Each eye of a robot's flat white face is a lit pupil with a coloured iris round it. Design the iris; it should read as an eye from the back of a hall.

- The face panel is 3 mm thick and has a 16 mm hole for the pupil. LEDs shine through it from a board behind.
- Two M2 x 10 screws, 11.75 mm either side of the pupil's centre, pass through iris, panel and the 1.6 mm board into 1.6 mm nuts. They hold all three.
- Round glasses hang in front: the back of their rims is 7 mm off the face, and the rims are 49 mm across inside.
- The colour must not chip or fade when touched.
- Two a year.

Colour that can't chip has to go right through, so the ring is cut from 3 mm orange acrylic. A laser makes it in one pass with polished edges, and nothing is painted.

The bore is 16 mm, to match the hole in the face, so the pupil's light has one clean edge. The outside is 33 mm. That leaves 2.65 mm of acrylic inside each 2.2 mm screw hole and 3.65 mm outside it, and a 4 mm screw head sits fully on the ring. It also stays well inside the 49 mm rims of the glasses.

The thickness suits the screws: ring 3, panel 3, board 1.6 and nut 1.6 add up to 9.2 mm, so an M2 x 10 fills its nut and stands out 0.8. Ring and screw head together rise 4.6 mm, clear of the glasses at 7.

The model, in FreeCAD:

```python
"""Eye ring."""

import FreeCAD as App
import Part
from FreeCAD import Vector

PANEL = 3
M2_HOLE = 2.2
EYE_D = 33
PUPIL_D = 16
EYE_PITCH = 23.5


def holes(points, d):
    return [Part.makeCylinder(d / 2, PANEL, Vector(x, y, 0)) for x, y in points]


def both(points):
    """The points and their mirror images in x."""
    return [(side * x, y) for x, y in points for side in (1, -1)]


ring = Part.makeCylinder(EYE_D / 2, PANEL)
ring = ring.cut(Part.makeCylinder(PUPIL_D / 2, PANEL))
for hole in holes(both([(EYE_PITCH / 2, 0)]), M2_HOLE):
    ring = ring.cut(hole)

result = ring
Part.show(result)
```
